Two of these stand in each plate reader, 3,000 a year, and spread warm air over the underside of a microplate that travels above them. Taking the deck's top and the box's middle as datum, M3 threads lie 40 mm to either side across the travel, used with 7 mm washers; air comes up through the deck, in one place by a 14 mm hole 40 mm along the travel and in the other by a central opening 60 x 50 mm with an air probe 45 mm along, 8 mm high. The drawer's underside passes at 22 mm, a lens housing between the two boxes stands 61 mm along from each, and a drain that must stay open begins 48 mm to one side; the air can reach 90 °C, and a spilt plate may drip on the box.

One shape has to cover both air inlets, so the box is an open-bottomed tub, 106 x 66 mm inside at its foot. That takes in the 14 mm hole, the large opening and the probe.

Eighteen 4 mm holes in the roof, 18 mm apart along the travel and 22.5 mm across it, share the air over the plate instead of blowing on a few wells. Liquid that drips through them can leave by the deck's opening. The roof is 17 mm high, 5 mm under the drawer.

The flange is 120 mm long, 1 mm short of the lens housing, and 92 mm wide, which leaves the drain open. The tub is narrower, so the washers lie flat beside it.

Injection moulding suits 3,000 a year of a thin tub: 2 mm walls, 3° draft, and all holes along the pull, so the tool needs no slides. Polycarbonate softens near 145 °C, well above the air; the V0 grade is flame-retardant.

CAD program (OpenSCAD, mm):

```openscad
// Air box.

$fn = 96;

MOULDED = 2;
M3_CLEAR = 3.4;
AIR_BOX = [110, 70, 17];
AIR_BOX_SCREWS = [-40, 40];
WELL_PITCH = 9;

DRAFT = 3;
TUB_CORNER = 8;
TUB_FILLET = 3;
FLANGE_CORNER = 5;
FOOT_FILLET = 1;
ARC_STEPS = 24;
eps = 0.01;

// Hulls a round post stood at each corner of a rectangle.
module corner_posts(x, y, r) {
    hull()
        for (i = [-1, 1], j = [-1, 1])
            translate([i * (x / 2 - r), j * (y / 2 - r), 0])
                children();
}

// A drafted box that stands on z = 0; with an inset, the room inside it.
// "below" carries the drafted walls on under z = 0.
module tub(size, inset = 0, below = 0) {
    r = TUB_CORNER - inset;
    h = size[2] - inset;
    f = TUB_FILLET - inset;
    cx = r - (h - f) * tan(DRAFT) - f / cos(DRAFT);

    corner_posts(size[0] - 2 * inset, size[1] - 2 * inset, r)
        rotate_extrude()
            polygon(concat(
                [[0, -below], [r + below * tan(DRAFT), -below]],
                [for (i = [0 : ARC_STEPS])
                    let (a = DRAFT + (90 - DRAFT) * i / ARC_STEPS)
                    [cx + f * cos(a), h - f + f * sin(a)]],
                [[0, h]]
            ));
}

// The hollow fillet where the tub's walls meet the flange.
module foot(size) {
    f = FOOT_FILLET;
    cz = MOULDED + f;
    cx = TUB_CORNER - cz * tan(DRAFT) + f / cos(DRAFT);
    arc = [for (i = [0 : ARC_STEPS])
        let (a = -90 - (90 - DRAFT) * i / ARC_STEPS)
        [cx + f * cos(a), cz + f * sin(a)]];

    for (i = [0 : ARC_STEPS - 1])
        corner_posts(size[0], size[1], TUB_CORNER)
            rotate_extrude()
                polygon([
                    [0, 0], [arc[i][0], 0],
                    arc[i], arc[i + 1],
                    [0, arc[i + 1][1]]
                ]);
}

module flanged_tub(size) {
    corner_posts(size[0] + 10, size[1] + 22, FLANGE_CORNER)
        cylinder(h = MOULDED, r1 = FLANGE_CORNER,
                 r2 = FLANGE_CORNER - MOULDED * tan(DRAFT));
    tub(size);
    foot(size);
}

module hole(x, y, d) {
    translate([x, y, -eps])
        cylinder(h = AIR_BOX[2] + 2 * eps, d = d);
}

difference() {
    flanged_tub(AIR_BOX);
    tub(AIR_BOX, MOULDED, eps);
    for (i = [-2.5 : 2.5], j = [-1 : 1])
        hole(i * 2 * WELL_PITCH, j * 2.5 * WELL_PITCH, 4);
    for (y = AIR_BOX_SCREWS)
        hole(0, y, M3_CLEAR);
}
```
